This part carries a rover's wheel on bearings, so that the gearmotor's shaft gives only torque; 1,200 a year.

Its mounting face lies on a 1.5 mm sheet against the gearbox. The gearbox has six evenly spaced M3 threads on a 31 mm circle, centred 7 mm above the shaft's axis, two of them level with the circle's centre, and M3 x 6 screws may enter it by 3 mm at most. Distances below run along the shaft from the mounting face.

A hub with two 15 x 24 x 5 bearings, 23 mm over both, goes in from the motor side; its wheel end is up to 21 mm across. The bearings' outer rings should slide. An 8.3 mm long ring, 23.97 across, follows them, centres the whole on the gearbox's boss and stops the bearings.

From 6.3 to 7.5 mm the housing passes a slot 31 mm wide in the body's side. Within a diameter of 38 mm, the wheel's parts begin at 35 mm. A bump puts 83 N on the wheel, 45.5 mm out.

Both bearings and the centring ring must share one axis, so I give them one bore: 24 mm H7, 31.5 deep, cut in a single set-up from the motor side. That calls for milling from 6061-T6. The depth is 23 + 8.3 mm plus 0.2 of end play. A lip 1.5 mm thick with a 22 mm bore stops the outer ring and lets the 21 mm hub through.

The snout is 33 mm long, which puts the outer bearing close to the wheel, and 27.5 mm across, so it has 1.75 mm on each side in the body's slot.

Two of the six gearbox threads fall inside the bore, so the flange uses the upper four. It is 4 mm thick with heads sunk by 2: the screws enter the gearbox 6 - 2 - 1.5 = 2.5 mm. The bump's 3.8 N m pulls the lower two screws with about 100 N each, which is little for M3.

The part in CadQuery (millimetres):

```python
"""Bearing housing. One bore takes both bearings and the pilot ring; y points down."""

import math
import cadquery as cq


def circle_of(count, d, turn=0):
    return [(d / 2 * math.cos(math.radians(turn + 360 * k / count)), d / 2 * math.sin(math.radians(turn + 360 * k / count))) for k in range(count)]


CLEAR = {2.5: 2.9, 3: 3.4, 4: 4.5}
MOTOR_OFF = 7  # shaft below the motor's axis
MOTOR_PCD = 31
MOTOR_HOLES = [(x, -MOTOR_OFF - y) for x, y in circle_of(6, MOTOR_PCD)]
MOTOR_SCREWS = MOTOR_HOLES[:4]
BEARING_D = 24  # seat H7, in which the outer rings slide
HOUSING_L = 33  # brings the outer bearing out to the wheel
HOUSING_FLANGE = 4
HEAD_SINK = (6, 2)  # the M3 x 6 motor screws enter the gearbox 2.5; 3 is its limit
HOUSING_LIP = 1.5
LIP_BORE = 22  # passes over the hub's wheel end
SNOUT_D = 27.5
HOUSING_LINE = [(8, 15), (-8, 15), (-20, 0), (-20, -14), (-10, -25), (10, -25), (20, -14), (20, 0)]
HOUSING_CORNER = 4
SEAT_L = HOUSING_L - HOUSING_LIP


def turned(*points):
    """Half section of a round piece, as (radius, z)."""
    return cq.Workplane("XZ").polyline(points).close()


seat, lip = BEARING_D / 2, LIP_BORE / 2
bore = [(seat + 0.5, 0), (seat, 0.5), (seat, SEAT_L), (lip, SEAT_L), (lip, HOUSING_L - 0.3), (lip + 0.3, HOUSING_L)]
housing = (
    cq.Workplane("XY")
    .polyline(HOUSING_LINE)
    .close()
    .extrude(HOUSING_FLANGE)
    .edges("|Z")
    .fillet(HOUSING_CORNER)
    .faces(">Z")
    .workplane(origin=(0, 0, 0))
    .pushPoints(MOTOR_SCREWS)
    .cboreHole(CLEAR[3], HEAD_SINK[0], HEAD_SINK[1])
    .union(cq.Workplane("XY").circle(SNOUT_D / 2).extrude(HOUSING_L))
    .cut(turned((0, 0), *bore, (0, HOUSING_L)).revolve(360, (0, 0, 0), (0, 1, 0)))
)

result = housing
```
